This tail makes a dropped powder bomb fall nose first, and shields its fuze. New aircraft take 600 a year, and each drop uses one up.

Datum is the end face of the bomb's neck, z pointing rearward. The neck is 94 mm across and 40 long; ahead of it the body flares at 35° to the axis, up to 216 mm across. The plastic neck isn't made to close limits. The nose is a half ball that begins at z -513; filled, the bomb balances near z -270.

A cartridge flange covers the neck up to z 3.5. Three M6 screws on a 56 mm circle, with 18 mm washers, hold tail and flange together. The fuze is at most 26 mm across and ends at z 55.5. Its arming pin, at z 48.5, is drawn sideways by a 2 mm lanyard, 15° clockwise from one of the screws as seen from the rear. The pin's eye is 7.6 mm across and goes out with it.

Stay within the body's 216 mm, so that the bomb passes its rack. It is stored outdoors.

Since every drop spends one, the tail is a single ASA moulding, which also stands sunlight. A web 2.5 mm thick lies on the cartridge's flange and takes the three screws. From it a round skirt runs forward over the neck, with 1 mm of room for the neck's scatter, and rearward to z 75, 19.5 mm past the fuze.

Four fins reach 101 mm from the axis, inside the body's 108. Near the skirt their front edges slope, to clear the flare.

Alone, these fins are too weak to bring the bomb nose first. Taking force per radian, on the body's cross-section, times the distance in mm from the balance point, the nose turns the bomb aside with 2 × 207 = 414 and the narrowing flare with up to 1.62 × 181 = 293, together 707. The fins, even in clean air, bring it back with 0.62 × 253 = 157, or 22%. So the skirt has four 5 mm holes at z 68, between the fins, for the lines of a 400 mm drogue, which adds 0.75 × (400 / 216)² × 338 = 870, more than the 707 even without the fins. It is packed behind the fuze, where a sewing thread, tied across the skirt through the same holes, keeps it in flight. The rack's designer is asked for a 50 N break cord, 200 mm longer than the lanyard, which snaps the thread and draws the drogue out after the arming pin. Before the mould is cut, drops with dummy bombs must show that it opens and stays clear of the lanyard and the aircraft.

The mould parts at the web. Skirt and fins taper 0.55° both ways from there, so the fins thin from 3 mm to about 1.4 at their rear ends. Corners at web and fin roots have 1.5 mm radii.

The lanyard's 10 mm hole runs crosswise between two fins. It and the drogue's four holes are drilled afterwards, which saves slides in the mould.

The part in CadQuery (millimetres):

```python
"""Bomb tail. Along Z, with four swept fins; the end face of the neck, the brief's datum, lies at z = 255. Three screws hold its web and the burster to the neck; its skirt leaves the neck room. The lanyard runs out through the fairlead, and the drogue's lines are tied in four holes behind it."""

from math import cos, hypot, radians, sin, tan
import cadquery as cq

CLEAR = {3: 3.4, 4: 4.5, 5: 5.5, 6: 6.6, 8: 8.2}  # screw: its clearance hole
SIDES = (1, -1)
THICK_CORNER_R = 1.5
NECK_D = 94
NECK_SPAN = (215, 255)
TAIL_END = 330
FIN_R = 101
FIN_SPAN = (198, 342)
FIN_T = 3
NUT_FLANGE = 1.5
NECK_NUTS = [(28 * cos(radians(a)), 28 * sin(radians(a))) for a in (90, 210, 330)]
BURSTER_FLANGE = (76, 2)
FUZE_D = 26
TAIL_PLAY = 1
PULL_PIN_Z = 47
FAIRLEAD_D = 10
LANYARD_WAY = cq.Vector(1, -1, 0).normalized()
DROGUE_HOLE_D, DROGUE_Z = 5, NECK_SPAN[1] + 68  # for the drogue's lines: the fins alone don't bring the bomb nose first
TAIL_FACE = NECK_SPAN[1] + NUT_FLANGE + BURSTER_FLANGE[1]
TAIL_START, TAIL_WEB, TAIL_BACK = NECK_SPAN[0] + 4, TAIL_FACE + 1, TAIL_FACE + 2.5


def rod(d, start, end):
    """A round boss or hole between two points."""
    start, end = cq.Vector(start), cq.Vector(end)
    way = end - start
    return cq.Workplane(cq.Plane(origin=start, normal=way)).circle(d / 2).extrude(way.Length)


def drafted(z):
    """What a face of the tail loses to draft at that place."""
    return abs(z - TAIL_WEB) * tan(radians(0.55))


def bomb_fin():
    r, (front, rear) = NECK_D / 2 + TAIL_PLAY + 1.5, FIN_SPAN
    stations = (front, TAIL_WEB, rear)
    outline = [(r, TAIL_START), (FIN_R - 34, front), *[(FIN_R - drafted(z), z) for z in stations], (r, TAIL_END - 6)]
    section = [(side * (FIN_T / 2 - drafted(z)), z) for side in SIDES for z in stations[::side]]
    return (
        cq.Workplane("XZ").polyline(outline).close().extrude(FIN_T, both=True)
        .intersect(cq.Workplane("YZ").polyline(section).close().extrude(FIN_R))
    )


FAIRLEAD = cq.Vector(0, 0, NECK_SPAN[1] + NUT_FLANGE + PULL_PIN_Z)
moulded = False

bore = NECK_D / 2 + TAIL_PLAY
profile = [
    (FUZE_D / 2 + 0.2, TAIL_FACE),
    (bore, TAIL_FACE),
    (bore + drafted(TAIL_START), TAIL_START),
    *[(bore + 3.2 - drafted(z), z) for z in (TAIL_START, TAIL_WEB, TAIL_END)],
    (bore + drafted(TAIL_END), TAIL_END),
    (bore, TAIL_BACK),
    (FUZE_D / 2 + 0.2, TAIL_BACK),
]
tail = (
    cq.Workplane("XZ").polyline(profile).close().revolve(360, (0, 0, 0), (0, 1, 0))
    .edges("%CIRCLE")
    .filter(lambda e: abs(e.radius() - bore) < 0.5 and min(abs(e.Center().z - z) for z in (TAIL_FACE, TAIL_BACK)) < 0.01)
    .fillet(THICK_CORNER_R)
)

fin = bomb_fin()
for angle in (0, 90, 180, 270):
    tail = tail.union(fin.rotate((0, 0, 0), (0, 0, 1), angle))

# the long edges where the fins meet the outside of the skirt
fin_roots = tail.edges().filter(
    lambda e: e.BoundingBox().zlen > 30 and bore + 2 < hypot(e.Center().x, e.Center().y) < bore + 4
)
tail = fin_roots.fillet(THICK_CORNER_R)

for x, y in NECK_NUTS:
    tail = tail.cut(rod(CLEAR[6], (x, y, TAIL_FACE), (x, y, TAIL_BACK)))
if not moulded:
    tail = tail.cut(rod(FAIRLEAD_D, FAIRLEAD, FAIRLEAD + LANYARD_WAY * FIN_R))
    for side in SIDES:  # each pass drills two holes, midway between the fins
        tail = tail.cut(rod(DROGUE_HOLE_D, (-FIN_R, -side * FIN_R, DROGUE_Z), (FIN_R, side * FIN_R, DROGUE_Z)))

result = tail
```
